The control box of a machine in a damp greenhouse has a flat steel lid, 200 x 320 mm, on a flat rim 16 mm wide, and this part keeps moisture and dust out between them. Ten M4 screws hold the lid on a line 9 mm inside the outer edge: four down each long side, 100.7 mm apart, and one in the middle of each short side. The lid is 2 mm sheet, and nothing stops it as the screws are tightened. It comes off for service and must seal again. Eighteen are needed a year.

A thin lid bows between its screws, so the seal must be soft and still fill the gap midway. Closed-cell foam does that at low pressure and soaks up no water. A solid rubber sheet would bend the 2 mm lid first.

The gasket is 3 mm thick and meant to be squeezed to 2 mm, a third. With no stop under the lid, that depends on tightening the screws evenly.

It covers the whole 16 mm rim as one closed ring without joints. The 4.5 mm screw holes leave 4.75 mm of unbroken foam on their inner side and 6.75 mm on their outer side. The screws' threads run right through the rim into the box, so at each screw the outer 6.75 mm is the actual seal. The gasket can't stop water that creeps in under a screw's head and down its thread: each head needs a sealing washer, which the lid as drawn lacks. It is laser cut from sheet, since 18 a year pay for no cutting die, and glued to the rim so that it stays put when the lid comes off.

The part in OpenSCAD (millimetres):

```openscad
// Lid gasket.

$fn = 96;

THIN = 2;
M4_FREE = 4.5;
BOX_W = 200;
BOX_H = 320;
RIM_W = 16;
GASKET_T = 3;
LID_EDGE = 9;
LID_SCREWS = [
    for (i = [-1 : 1], j = [-3 : 2 : 3])
        if (i != 0 || abs(j) == 3)
            [i * (BOX_W / 2 - LID_EDGE), j * (BOX_H / 2 - LID_EDGE) / 3]
];

t = GASKET_T;
screw_hole = M4_FREE;

module rounded_rectangle(w, h, r) {
    offset(r = r)
        square([w - 2 * r, h - 2 * r], center = true);
}

// Holes at these points: through all.
module holes(d, points) {
    for (p = points)
        translate(p)
            circle(d = d);
}

linear_extrude(height = t)
    difference() {
        rounded_rectangle(BOX_W, BOX_H, THIN);
        rounded_rectangle(BOX_W - 2 * RIM_W, BOX_H - 2 * RIM_W, 6);
        holes(screw_hole, LID_SCREWS);
    }
```
